- Job: tie a seated robot figure and its seat pan to a powered chair's frame. 30 a year.
- Datum: x forward from the rear axle, y from the centreline, z from the floor.
- Below, top faces at z = 462: a steel box beam across the chair, x 240 to 300, and two 8 mm steel rails, y = ±174 to ±182, reaching forward to x = 304.
- Above: four 20 mm spacers carry the figure at x = 112 and 272, y = ±100. Each takes an M8 screw from below. The front pair stands over 16 mm access holes in the beam.
- The plastic seat pan lies on top and takes M5 screws at x = 160 and 380, y = ±135. Its floor must sit at z = 467.
- A cable trunk, 17 mm across, passes at x = 190, y = 0.
- Load: 170 N of figure, plus 60 N m fore and aft.
- Indoors, dry.

The two levels leave 5 mm, so this is a flat laser-cut plate. Mild steel welds straight to the beam and rails. At 384 mm wide it overhangs each rail by 10 mm, which gives the weld a ledge.

The moment acts over the 160 mm between spacer rows: 60 / 0.16 = 375 N a row, or about 190 N a screw, and the figure's weight adds 43 N. The rear screws are the hard case, 74 mm in from the rails. That is 17.2 N m in the 34 mm strip behind the rear window. Across a screw hole 25 mm of it is left, so 17,200 / (25 × 5² / 6) = 165 MPa against 235.

The M8 holes are 9 mm clearance, because the spacers hold the thread. The M5 holes are tapped in the plate, where 5 mm gives six turns.

Two large windows with 15 mm corners take out weight where no spacer or screw bears. The rear one also passes the cable trunk. At least 12 mm of metal stays between a window and any screw hole.

The model, in FreeCAD:

```python
"""Seat plate."""

import FreeCAD as App
import Part
from FreeCAD import Vector

FAR = 1500
ALL = (-FAR, FAR)
CLEARANCE = {2: 2.4, 2.5: 2.9, 3: 3.4, 4: 4.5, 5: 5.5, 6: 6.6, 8: 9}  # ISO 273 medium


def grid(xs, ys):
    return [(x, y) for x in xs for y in ys]


def both(size):
    return -size, size


def oblong(x, y, z, back, front):
    """A box over the spans x, y and z, its upright edges rounded by one radius at the back and one at the front."""
    box = Part.makeBox(x[1] - x[0], y[1] - y[0], z[1] - z[0], Vector(x[0], y[0], z[0]))
    middle = (z[0] + z[1]) / 2
    for end, radius in zip(x, (back, front)):
        upright = [e for e in box.Edges
                   if abs(e.CenterOfMass.x - end) < 1e-4 and abs(e.CenterOfMass.z - middle) < 1e-4]
        box = box.makeFillet(radius, upright)
    return box


SEAT_PLATE_Z, SEAT_PLATE = 462, 5
PAN_Z = SEAT_PLATE_Z + SEAT_PLATE
PAN_SCREWS = grid((160, 380), both(135))
SEAT_PLATE_BACK = 96
PELVIS_BOLTS = grid((112, 272), both(100))


def cylinders(diameter, span, centres):
    low, high = span
    return [Part.makeCylinder(diameter / 2, high - low, Vector(x, y, low)) for x, y in centres]


plate = oblong((SEAT_PLATE_BACK, 444), both(192), (SEAT_PLATE_Z, PAN_Z), 8, 30)
plate = plate.cut(cylinders(CLEARANCE[8], ALL, PELVIS_BOLTS))
plate = plate.cut(cylinders(5, ALL, PAN_SCREWS))
for x, half in (((130, 235), 118), ((310, 412), 120)):
    plate = plate.cut(oblong(x, both(half), ALL, 15, 15))

result = plate
Part.show(result)
```
